Each side of an elliptical trainer has a crank that turns a 25 mm axle from a pin at 240 mm radius. Taking the crank's inner face as zero, the axle reaches out to 14.5 mm, with an 8 mm wide key standing 3 mm proud on the side toward the pin and an M8 end bolt with a 30 mm washer; the pin has a 19.9 mm spigot, 13 mm long, that enters from outside, a cover disc is held by two M5 screws at 213 mm from the axle and 11 mm either side of the centreline, the housing stands 4 mm behind the inner face and the disc's ribs are at 19 mm. The pin carries 600 N, 63 mm out from the inner face, reversing at every turn; the crank must come off with hand tools, and 4,000 are needed a year.

The reversing load would work a plain keyed fit loose, so the crank is both keyed and clamped. It is a flat bar 48 mm wide, laser-cut from 15 mm S355 plate. That thickness stands 0.5 mm beyond the axle's end, so the end bolt's washer bears on the crank.

Behind the bore, the 33 mm tail is split by a 4 mm slit. An 8.5 mm cross hole, 21 mm from the axle's centre, takes an M8 screw that closes the slit onto the axle; slackening it frees the crank.

With the load square to the crank, bending at the bore is 600 x 240 / 4,946 = 29 MPa. With the load along the crank, its 55.5 mm offset from mid-plate bends the bar flatwise: 600 x 55.5 / 863 = 39 MPa. Between the two they add up to 48 MPa at most, at the section's corners. As the load reverses at every turn, fatigue sets the limit, not yield: about half of S355's 470 MPa tensile strength, 235 MPa, and half of that again for the bore's edge and the laser-cut sides, which leaves some 117 MPa. The pin's 20.1 mm hole runs through the plate, and the 13 mm spigot leaves a 2 mm recess at the inner face for weld. The bore is reamed and the keyway broached before slitting, while the ring is still closed. The disc's two holes are tapped M5.

The part in CadQuery (millimetres):

```python
"""Crank. Keyed, and slit so that a screw clamps it on the axle."""

import cadquery as cq

SIDES = -1, 1
STROKE_R = 240
CRANK_T = 15
CRANK_W = 48
CRANK_TAIL = 33
CRANK_SLIT = 4
CLAMP_X = -21
CRANK_KEY = (8, 7, 14, 4, 3.3)
B6005 = (25, 47, 12, 32)
DISC_SCREWS = [(STROKE_R - 27, k * 11) for k in SIDES]

CRANK_KEYWAY_TOP = B6005[0] / 2 + CRANK_KEY[4]


def cross_hole(d, point, length=400):
    return cq.Workplane("XZ", origin=point).circle(d / 2).extrude(length / 2, both=True)


def crank_blank():
    return (
        cq.Workplane("XY")
        .moveTo(STROKE_R, -CRANK_W / 2)
        .threePointArc((STROKE_R + CRANK_W / 2, 0), (STROKE_R, CRANK_W / 2))
        .lineTo(-CRANK_TAIL, CRANK_W / 2)
        .lineTo(-CRANK_TAIL, -CRANK_W / 2)
        .close()
        .extrude(CRANK_T)
        .edges("|Z and <X")
        .fillet(4)
        .faces(">Z")
        .workplane(origin=(0, 0, CRANK_T))
        .pushPoints([(0, 0)])
        .hole(B6005[0])
        .pushPoints([(STROKE_R, 0)])
        .hole(20.1)
        .pushPoints(DISC_SCREWS)
        .hole(5)
    )


keyway = cq.Workplane("XY").box(CRANK_KEYWAY_TOP, CRANK_KEY[0], CRANK_T, centered=(False, True, False))
slit = (
    cq.Workplane("XY", origin=(-CRANK_TAIL, 0, 0))
    .box(CRANK_TAIL, CRANK_SLIT, CRANK_T, centered=(False, True, False))
)

result = (
    crank_blank()
    .cut(keyway)
    .cut(slit)
    .cut(cross_hole(8.5, (CLAMP_X, 0, CRANK_T / 2)))
)
```
